A floor-standing bandsaw's column and lower housing are welded on top of this base. Datum: x = 0 under the wheels' axes, y = 0 at the housing's front face, y running back, z = 0 on the floor. The base's top lies at z 75.

- The column and housing cover x -408 to 272, y 0 to 115.
- Four M16 levelling feet, 60 mm across, stand at x -390 and 290, y -45 and 375. They screw into DIN 929 weld nuts underneath and are turned from above.
- A rim 50 mm deep, of 4 mm sheet, will follow the base's edge underneath. The feet must be able to rise inside it.
- Four M10 floor bolts, in front of and behind the housing.
- Three castor pads, 76 x 66 mm, are welded underneath at (-330, -35), (-330, 365) and (255, 70).
- Three cable clips with M4 screws at x -190, -20 and 150, y 75, with no loose nuts.
- Load: saw, table and timber, 2.8 kN, centred near x 60, y 90. On an uneven floor two feet may carry it all.
- Plan no larger than 850 x 550 mm. Indoors, 400 a year.

The base has to join four feet to a welded housing, so it is a flat plate of S235, laser cut, welded in and painted with the frame.

The feet set its outline. The edge lies 35 mm outside each foot's centre, which gives 750 x 490 mm. Inside the 4 mm rim that leaves 31 mm, so a 60 mm foot rises past it with 1 mm to spare. The corners have a 30 mm radius, which lets the rim be bent round in one strip.

The load's centre lies almost on the line from the rear left foot to the front right one, and nearer the latter. If those two carry it all, the front right foot takes 2.8 x 450 / 680 = 1.85 kN. It comes in close to the corner of the rim, which stiffens the plate there. The plate is 5 mm thick, which also gives the clips' M4 screws about seven turns of thread. Those threads are cut after welding, so that spatter and heat don't spoil them.

The feet pass through 19 mm holes, which also centre their weld nuts. The nuts' collar is 18.8 mm across, 1.8 mm too large for the 17 mm hole that would do for the M16 thread alone. The floor bolts have 11 mm holes at x -200 and 145, y -60 and 390, clear of the housing on both sides.

The model, in FreeCAD:

```python
"""Base plate."""

import FreeCAD as App
import Part
from FreeCAD import Vector

BASE_TOP = 75
BASE_AT = (-50, 165)
BASE_SIZE = (750, 490)
BASE_R = 30
BASE_T = 5
UNDER_BASE = BASE_TOP - BASE_T
FEET = [(x, y) for x in (-390, 290) for y in (-45, 375)]
ANCHORS = [(x, y) for x in (-200, 145) for y in (-60, 390)]
BASE_CLIPS = [(x, 75) for x in (-190, -20, 150)]


def holes(d, spots):
    return [Part.makeCylinder(d / 2, BASE_T, Vector(x, y, UNDER_BASE)) for x, y in spots]


plate = Part.makeBox(
    *BASE_SIZE,
    BASE_T,
    Vector(BASE_AT[0] - BASE_SIZE[0] / 2, BASE_AT[1] - BASE_SIZE[1] / 2, UNDER_BASE),
)
corners = [
    e for e in plate.Edges if abs(e.Vertexes[0].Z - e.Vertexes[1].Z) > BASE_T / 2
]
plate = plate.makeFillet(BASE_R, corners)

result = plate.cut(
    holes(19, FEET)  # the weld nuts' 18.8 mm collar sits in these
    + holes(11, ANCHORS)
    + holes(4, BASE_CLIPS)
)
Part.show(result)
```
